Light sensors on a linear axis must slide along its side and be fixed anywhere, past the bolts that hold the axis down. Heights are from the base's underside and distances from its centreline: the mounting face is 28.5 out, with a T-slot for M3 square nuts at 57.5 high; bolt heads reach 41 high on the ledge below, and a carriage passes overhead at 63.5. Each sensor is 13.6 wide, sits on two M3 screws 7 apart across the axis, through a foot 3 thick that ends 3.5 past them along the axis, and has its slot centred between them, from 6.5 to 15.5 above its seat; a 1 mm flag runs in that slot 38.8 out and reaches down to 52.5. Make 900 a year, for light loads.

Sheet with a single bend gives both faces: one against the base, one as a shelf for the sensor. I use 1.5 mm 304 stainless, laser-cut and then bent to an inside radius of 1.5.

The shelf's top is at 44.2. That puts the flag 1.8 above the bottom of the sensor's slot, and the shelf's underside passes 1.7 above the bolt heads, so the bracket slides freely over them. The sensor's screws are M3 x 5: through its foot and the shelf they end 0.5 below, still 1.2 above the heads, where screws 8 long would strike them. Its upper edge, at 61.5, stays 2 below the carriage.

Two screws 46 apart hold it square to the T-slot, on a length of 53. The shelf is tapped directly: M3 has three pitches in 1.5 mm, enough for a sensor of a few grams, and no loose nuts are needed below.

There are four pairs of holes. With a pair near each end, two brackets can stand end to end with their sensors side by side, from one and the same part.

The part in CadQuery (millimetres):

```python
"""Sensor bracket."""

import cadquery as cq

CLEAR = {2.5: 2.9, 3: 3.4, 4: 4.5, 5: 5.5}
BAND_Y = 28.5
TSLOT_Z = 57.5
TABLE_Y = 38.3
FLAG_T = 1
BRACKET_L, BRACKET_T, BRACKET_BEND, BRACKET_R = 53, 1.5, 1.5, 1.5
BRACKET_TOP, SHELF_Z, SHELF_Y = 61.5, 44.2, 46.5
BRACKET_SCREWS = (-23, 23)
SENSOR_Y, SENSOR_PITCH, SENSOR_X, SPARE_X = TABLE_Y + FLAG_T / 2, 7, 23, 3.5
SHELF_HOLES = [(x, -SENSOR_Y + s * SENSOR_PITCH / 2) for x in (-SENSOR_X, -SPARE_X, SPARE_X, SENSOR_X) for s in (1, -1)]

under, outside = SHELF_Z - BRACKET_T, -BAND_Y - BRACKET_T
outer_bend = BRACKET_BEND + BRACKET_T

bracket = (
    cq.Workplane("YZ")
    .moveTo(-BAND_Y, BRACKET_TOP)
    .lineTo(outside, BRACKET_TOP)
    .lineTo(outside, SHELF_Z + BRACKET_BEND)
    .tangentArcPoint((-BRACKET_BEND, -BRACKET_BEND))
    .lineTo(-SHELF_Y, SHELF_Z)
    .lineTo(-SHELF_Y, under)
    .lineTo(-BAND_Y - outer_bend, under)
    .tangentArcPoint((outer_bend, outer_bend))
    .close()
    .extrude(BRACKET_L / 2, both=True)
    .edges("(|Z and <Y) or (|Y and >Z)")
    .fillet(BRACKET_R)
)

bracket = (
    bracket.copyWorkplane(cq.Workplane("XZ", origin=(0, outside, 0)))
    .pushPoints([(x, TSLOT_Z) for x in BRACKET_SCREWS])
    .hole(CLEAR[3], BRACKET_T)
)
bracket = (
    bracket.copyWorkplane(cq.Workplane("XY", origin=(0, 0, SHELF_Z)))
    .pushPoints(SHELF_HOLES)
    .hole(3, BRACKET_T)
)

result = bracket
```
